A servo motor's rotor core is a 37 mm stack of this sheet, pressed on an 18.04 mm shaft that has a keyway 4 mm wide with its floor 7.6 mm from the axis. Two rows of ten arc magnets are glued round it, each with a 15.75 mm inner radius, 32.4 degrees wide and 0.9 mm thick at its edges. To cancel cogging, the front row must sit 3 degrees round from the rear row. A band wound over the magnets runs 0.5 mm from the stator, so the rim has to be true to the bore. The magnets pass on 4.2 N m at peak. With 74 sheets to a rotor, the year takes 1.48 million.

Two magnet rows 3 degrees apart would seem to need two different sheets. One is enough: the ribs that space the magnets lie 1.5 degrees off the drive tab, so the half of the stack that is turned over has them 1.5 degrees off the other way. That saves a second die.

The sheet is blanked from 0.5 mm M400-50A with bonding varnish. A compound die cuts bore and rim in one stroke, which keeps them concentric for the small air gap. The rim is 31.5 mm across, to match the magnets' inner radius. Ten ribs, 0.9 mm wide and 0.6 mm high, leave 0.05 mm beside each magnet and stay below its edge, so they place the magnets without touching the band.

The 18 mm bore is a press fit on the shaft. A tab 3.9 mm wide enters the keyway, sets the angle and backs up the press fit; a relief on each side of it keeps its corners clear of the shaft.

CAD program (CadQuery, mm):

```python
"""Rotor lamination. The ribs lie half the stagger off the tab, so that the rear half of the stack, turned over, gives the whole of it."""

import cadquery as cq

CORE_BORE = 18
CORE_KEYWAY_W, CORE_KEYWAY_DEPTH, TAB_PLAY = 4, 1.4, 0.1
SHEET = 0.5
POLES, STAGGER = 10, 3
CORE_D, RIB_W, RIB_H = 31.5, 0.9, 0.6
CORE_KEYWAY_FLOOR = CORE_BORE / 2 - CORE_KEYWAY_DEPTH


def core_bore():
    """The rotor lamination's bore, with a tab that drives the shaft and a relief at each side of it."""
    relief = (
        cq.Workplane()
        .center(0, CORE_BORE / 2 + 0.4 - CORE_KEYWAY_W / 2)
        .rect(CORE_KEYWAY_W + 2, CORE_KEYWAY_W)
        .extrude(SHEET)
    )
    tab = (
        cq.Workplane()
        .center(0, CORE_KEYWAY_FLOOR + TAB_PLAY + CORE_KEYWAY_W / 2)
        .rect(CORE_KEYWAY_W - TAB_PLAY, CORE_KEYWAY_W)
        .extrude(SHEET)
    )
    return (
        cq.Workplane()
        .circle(CORE_BORE / 2)
        .extrude(SHEET)
        .union(relief)
        .cut(tab)
        .edges("|Z")
        .filter(lambda e: abs(e.Center().x) < CORE_KEYWAY_W)
        .fillet(SHEET / 2)
    )


# ribs that space the magnets
rib = (
    cq.Workplane()
    .box(2 * RIB_H, RIB_W, SHEET, centered=(True, True, False))
    .edges("|Z")
    .fillet(0.25)
)
ribs = (
    cq.Workplane()
    .polarArray(CORE_D / 2, 180 / POLES - STAGGER / 2, 360, POLES)
    .eachpoint(lambda loc: rib.val().moved(loc))
)

lamination = cq.Workplane().circle(CORE_D / 2).extrude(SHEET).union(ribs).cut(core_bore())

result = lamination
```
